Low in the nose of a driverless vehicle, a 1.1 kg scanner looks out through a skin opening 210 mm wide and 128 mm high, centred about 175 mm above the ground, and needs a carrier that also hides the frame behind it. Measured from the front face of a 40 mm steel bar, which spans heights of 110 to 150 mm and has screw holes for 4.8 mm tapping screws at 130 mm height, 85 mm to each side of the middle, the skin's inside is at least 45 mm ahead, and slopes forward to about 110 mm at the opening's upper and lower edges. The scanner's 100 mm round foot is centred 72 mm ahead with its underside at 120 mm, its flat back stands 6 mm ahead with two M5 threads at 165 mm height, 28 mm to each side, and its cable runs back between them; kerbs shake it at 3 g in road spray, and 20 are needed a year.

One piece has to be bracket, tray and dark background. At 20 a year that suits sintered nylon in black, which needs no tool.

The back is 6 mm thick and fills the space between bar and scanner. The scanner's threads lie 15 mm above the bar's top, so its two screws go in from behind, over the bar. A 14 mm hole between them passes the cable. Two more 5.5 mm holes take the screws into the bar.

A 3 mm rim runs forward from the back and stops 7 to 9 mm behind the skin. Its upper and lower walls reach 109 mm from the bar, and its side walls follow the skin's slope between them, back to 38 mm where the skin is nearest. Inside it measures 234 × 146 mm, larger than the opening, so the rim stays out of sight from straight ahead. For that alone 38 mm all round would do, but not from above: the opening's lower edge would lie some 70 mm ahead of such a rim, and a person standing 3 m away would look down through that gap onto the frame under the bar. From 45° to one side the view would go past its side walls too, since near the opening's corners the skin would stand some 60 mm ahead of them.

A tray 4 mm thick and 104 mm wide, with a round front, runs out under the foot. At 3 g the scanner weighs 32 N. Under that alone the tray would sag by about 3 mm, so it only steadies the foot, and the two screws hold the scanner. Its weight acts 66 mm ahead of its back, and the threads lie 45 mm above its underside, so each screw is pulled with about 24 N, which is little for M5.

The model, in build123d:

```python
"""Lidar shroud. A dark niche on the bumper bar, with a round tray under the lidar.

Drawn in the vehicle's coordinates: forward is -x, the bar's front face lies at x = -740, y = 0 is the middle, and z is the height above the ground.
"""

import math
from build123d import *

CLEAR = {3: 3.4, 4: 4.5, 5: 5.5, 6: 6.6, 8: 9, 10: 11}
LIDAR_OPENING, LIDAR_X, LIDAR_Z = (210, 128, 178), -812, 120
SHROUD_SCREW_Y, LIDAR_SCREWS = 85, ((-28, 28), 165)
RIM_REACH = 109  # of the upper and lower walls, from the bar
SKIN_GROOVE, SKIN_GROOVE_R = ((-744, 167), (-872, 267), (-872, 92)), 44  # x and z of the skin's slopes, and the radius between them, drawn 7 behind the skin's inside
TUBE = 40
LOWER_RAIL_Z = 90
CROSS_Z = LOWER_RAIL_Z + TUBE
END_BAR_X = 720
X = Vector(1, 0, 0)
Z = Vector(0, 0, 1)
STANDING = (Align.CENTER, Align.CENTER, Align.MIN)
CUT = Mode.SUBTRACT


def tan(a):
    return math.tan(math.radians(a))


def both(value):
    return -value, value


def block(x0, x1, y0, y1, z0, z1, mode=Mode.ADD):
    with Locations(((x0 + x1) / 2, (y0 + y1) / 2, (z0 + z1) / 2)):
        Box(abs(x1 - x0), abs(y1 - y0), abs(z1 - z0), mode=mode)


def boss(d, at, along, length, mode=Mode.ADD):
    with Locations(Plane(at, z_dir=along)):
        Cylinder(d / 2, length, align=STANDING, mode=mode)


def hole(d, at, along, depth, point=False):
    """A hole from at; a drilled blind one ends in the drill's point."""
    boss(d, at, along, depth, CUT)
    if point:
        with Locations(Plane(Vector(at) + Vector(along) * depth, z_dir=along)):
            Cone(d / 2, 0, d / 2 / tan(59), align=STANDING, mode=CUT)


def pad(width, height, radius, plane, amount, centre=(0, 0), mode=Mode.ADD):
    """Extrudes a rounded rectangle."""
    with BuildSketch(plane) as outline:
        with Locations(centre):
            RectangleRounded(width, height, radius)
    extrude(outline.sketch, amount, mode=mode)


back, (width, height, z) = -END_BAR_X - TUBE / 2, LIDAR_OPENING
with BuildPart() as shroud:
    pad(width + 30, height + 24, 20, Plane.YZ.offset(back), -RIM_REACH, (0, z))
    pad(width + 24, height + 18, 17, Plane.YZ.offset(back - 6), -RIM_REACH, (0, z), CUT)
    # The side walls follow the skin; the tray is added after this cut, since it reaches out through the opening
    with BuildSketch(Plane.XZ) as groove:
        Polygon(*SKIN_GROOVE, align=None)
        fillet(groove.vertices().sort_by(Axis.X)[-1], SKIN_GROOVE_R)
    extrude(amount=width, both=True, mode=CUT)
    boss(104, (LIDAR_X - 8, 0, LIDAR_Z), -Z, 4)
    block(LIDAR_X - 8, back, -52, 52, LIDAR_Z - 4, LIDAR_Z)
    for y in both(SHROUD_SCREW_Y):
        hole(CLEAR[5], (back, y, CROSS_Z), -X, 6)
    for y in LIDAR_SCREWS[0]:
        hole(CLEAR[5], (back, y, LIDAR_SCREWS[1]), -X, 6)
    hole(14, (back, 0, LIDAR_SCREWS[1]), -X, 6)

result = shroud.part
```
